This plate is the backbone of a robot's axle unit, which slides 8 mm to tension the tracks. Datum: midway between the robot's axles, unit right in; x outward, y up.

- Guide: a fork 60 high, root at x = 81, in a 10 mm plate. Its prongs end at x = 136 above and 162 below. The same plate, the hull's spine, also reaches over the unit at y = 49, as far as x = 196; the hull's floor lies at y = -49.
- Jack screw: M5 along x at y = 55, pushing on a face at x = 196.
- Axle tube: 64 diameter at x = 244, six M4 on a 75 circle, the first on the x axis.
- Two worm gearmotors, one on each face: 30 mm pilots 4 long at x = 138.1, four common M5 bolts on 66 x 44 about x = 123.1. Each reacts up to 24 N m.
- Bulkheads on both faces at x = 170: 4 mm dowels at y = ±26, M3 screws at x = 169, y = ±8 and ±18.
- Motor leads up to 4.2 thick run from a slot in the tube, which faces inward and 30° up, to under the bulkhead at y = 37. Their cover takes two M3 screws, 50 from the axle along the slot's direction and 11 to each side of it.

The tracks' treads run above y = 63. 20 a year.

Everything on the unit locates from this one plate, so it is a single piece of 6061, laser-cut, with its holes and fits machined afterwards. At 10 mm it matches the fork's plate.

The tongue is 59.8 high for 0.1 mm of play on each side, and starts at x = 82, 1 mm clear of the fork's root. The lug rises to y = 61, just under the treads, round the jack screw's thread, which is 15 mm long.

The gearmotors sit back to back and share four through bolts. If both slip at once, 48 N m over a radius of 39.7 mm puts 300 N on each bolt.

A channel 12 wide and 6.5 deep is open to one face, so leads can be laid in with their plugs on; 3.5 mm of plate remain under it. The outer end is rounded to 44 mm about the axle. Two windows go through the plate.

CAD program (CadQuery, mm):

```python
"""Axle plate."""

import math
import cadquery as cq

PITCH = 8
MAIN_LINKS = 168
ARM_LINKS = 52
ROOT_TEETH = 46
ARM_TEETH, PINION_TEETH = 36, 13


def pitch_radius(teeth):
    return PITCH / 2 / math.sin(math.pi / teeth)


def centres(teeth_1, teeth_2, links):
    """The distance at which a loop of so many links is taut on two sprockets."""
    c = links * PITCH / 2
    for _ in range(30):
        a = math.asin((pitch_radius(teeth_1) - pitch_radius(teeth_2)) / c)
        c = (links - (teeth_1 + teeth_2) / 2 - (teeth_1 - teeth_2) * a / math.pi) * PITCH / 2 / math.cos(a)
    return c


WHEELBASE = centres(ROOT_TEETH, ROOT_TEETH, MAIN_LINKS)
PINION_AT = WHEELBASE / 2 - centres(ARM_TEETH, PINION_TEETH, ARM_LINKS)
CLEAR = {2.5: 2.9, 3: 3.4, 4: 4.5, 5: 5.5, 6: 6.6}
DOWEL_D = 4
HULL_H = 98
SPINE_T = 10
END_R = 44
FIN_FOOT = 212
SLIDE_PLAY = 0.1
FORK_GAP = 1
FORK_R = 3.5
UNIT_H = HULL_H - 2 * SLIDE_PLAY
SPINE_FORK = (81, 60)
PRONG_TO, UPPER_PRONG_TO, FIN_END = 162, 136, 196
JACK_Y = 55
LUG_TOP = 61
PLATE_WINDOWS = ((103, 0, 20, 32), (188, -16, 18, 40))  # middle, length, height
BULKHEAD_AT = 170
BULKHEAD_DOWEL = 26
FOOT_SCREWS, FOOT_SCREW_OFF = (18, -8), 1  # they hold a bulkhead to the axle plate, and miss those of the bulkhead opposite
CAN_D = 45
TUBE_D = 64
TUBE_PCD = 75
LEAD_R, LEAD_ANGLE = CAN_D / 2 + 2.8, 150  # the leads along the can; the way the slot faces
LEAD_W, LEAD_FLOOR, LEAD_UP, LEAD_END = 12, 1.5, 37, 147  # the leads' channel in the axle plate: width, floor, height under the bulkhead, end
LEAD_BEND = 15
LEAD_SCREWS = (50, 11)
WORM_BOX = (82, 58, 40)
WORM_END = 26
WORM_HOLES = (66, 44)
WORM_PILOT = (30, 4)

AXLE, PINION = (WHEELBASE / 2, 0), (PINION_AT, 0)


def polar(r, angle, centre=(0, 0)):
    return centre[0] + r * math.cos(math.radians(angle)), centre[1] + r * math.sin(math.radians(angle))


def both(values):
    return sorted(s * v for v in values for s in (-1, 1))


def axle_plate_blank():
    """Its tongue carries the worm gearmotors and lies in the spine's fork; the lug on top takes the jack screw."""
    root, half = SPINE_FORK[0] + FORK_GAP, SPINE_FORK[1] / 2 - SLIDE_PLAY
    upper, lower, lug = (x + FORK_GAP for x in (UPPER_PRONG_TO, PRONG_TO, FIN_END))
    top, dx = UNIT_H / 2, FIN_FOOT - AXLE[0]
    # the taper meets the round end at a tangent
    x, y = polar(END_R, math.degrees(math.atan2(top, dx) - math.acos(END_R / math.hypot(dx, top))), AXLE)
    blank = (
        cq.Workplane("XY", origin=(0, 0, -SPINE_T / 2))
        .moveTo(root, -half)
        .lineTo(lower, -half)
        .lineTo(lower, -top)
        .lineTo(FIN_FOOT, -top)
        .lineTo(x, -y)
        .threePointArc((AXLE[0] + END_R, 0), (x, y))
        .lineTo(FIN_FOOT, top)
        .lineTo(FIN_FOOT, LUG_TOP)
        .lineTo(lug, LUG_TOP)
        .lineTo(lug, top)
        .lineTo(upper, top)
        .lineTo(upper, half)
        .lineTo(root, half)
        .close()
        .extrude(SPINE_T)
        .edges("|Z")
        .edges(cq.selectors.BoxSelector((0, -HULL_H, -SPINE_T), (FIN_FOOT + 1, HULL_H, SPINE_T)))
        .fillet(FORK_R)
    )
    for x, y, long, high in PLATE_WINDOWS:
        blank = blank.cut(cq.Workplane("XY").box(long, high, 2 * SPINE_T).edges("|Z").fillet(6).translate((x, y, 0)))
    return blank


def lead_channel():
    """It is open to the plate's -z face, so the leads are laid in with their plugs on."""
    start = polar(LEAD_R, LEAD_ANGLE, AXLE)
    turn = polar(LEAD_UP / math.sin(math.radians(LEAD_ANGLE)), LEAD_ANGLE, AXLE)
    bend = (turn[0] - LEAD_BEND * math.tan(math.radians(180 - LEAD_ANGLE) / 2), LEAD_UP - LEAD_BEND)
    w, side = LEAD_W / 2, LEAD_ANGLE - 90
    outer, inner, middle = LEAD_BEND + w, LEAD_BEND - w, (side + 90) / 2
    return (
        cq.Workplane("XY", origin=(0, 0, LEAD_FLOOR))
        .moveTo(*polar(w, side, start))  # this end lies within the tube's bore
        .lineTo(*polar(outer, side, bend))
        .threePointArc(polar(outer, middle, bend), polar(outer, 90, bend))
        .lineTo(LEAD_END, LEAD_UP + w)
        .threePointArc((LEAD_END - w, LEAD_UP), (LEAD_END, LEAD_UP - w))
        .lineTo(*polar(inner, 90, bend))
        .threePointArc(polar(inner, middle, bend), polar(inner, side, bend))
        .lineTo(*polar(-w, side, start))
        .close()
        .extrude(-SPINE_T)
    )


web = axle_plate_blank()

# the worm gearmotors' pilot and bolts
web = web.faces(">Z").workplane(origin=(*PINION, 0)).hole(WORM_PILOT[0])
web = (
    web.faces(">Z")
    .workplane(origin=(PINION_AT + WORM_END - WORM_BOX[0] / 2, 0, 0))
    .rarray(*WORM_HOLES, 2, 2)
    .hole(CLEAR[5])
)

# the tube, its screws and those beside the leads
web = web.faces(">Z").workplane(origin=(*AXLE, 0)).hole(TUBE_D)
web = (
    web.faces(">Z")
    .workplane(origin=(*AXLE, 0))
    .transformed(rotate=(0, 0, LEAD_ANGLE))
    .polarArray(TUBE_PCD / 2, 30, 360, 6)
    .hole(4)
)
web = (
    web.faces(">Z")
    .workplane(origin=(*AXLE, 0))
    .transformed(rotate=(0, 0, LEAD_ANGLE))
    .pushPoints([(LEAD_SCREWS[0], y) for y in both([LEAD_SCREWS[1]])])
    .hole(3)
)

# the bulkheads' dowels and foot screws
web = (
    web.faces(">Z")
    .workplane(origin=(0, 0, 0))
    .pushPoints([(BULKHEAD_AT, y) for y in both([BULKHEAD_DOWEL])])
    .hole(DOWEL_D)
)
web = (
    web.faces(">Z")
    .workplane(origin=(0, 0, 0))
    .pushPoints([(BULKHEAD_AT - FOOT_SCREW_OFF, y) for y in both(FOOT_SCREWS)])
    .hole(3)
)

# the jack screw
web = web.cut(
    cq.Workplane("YZ", origin=(FIN_FOOT, JACK_Y, 0)).circle(5 / 2).extrude(-(FIN_FOOT - FIN_END - FORK_GAP))
)

result = web.cut(lead_channel())
```
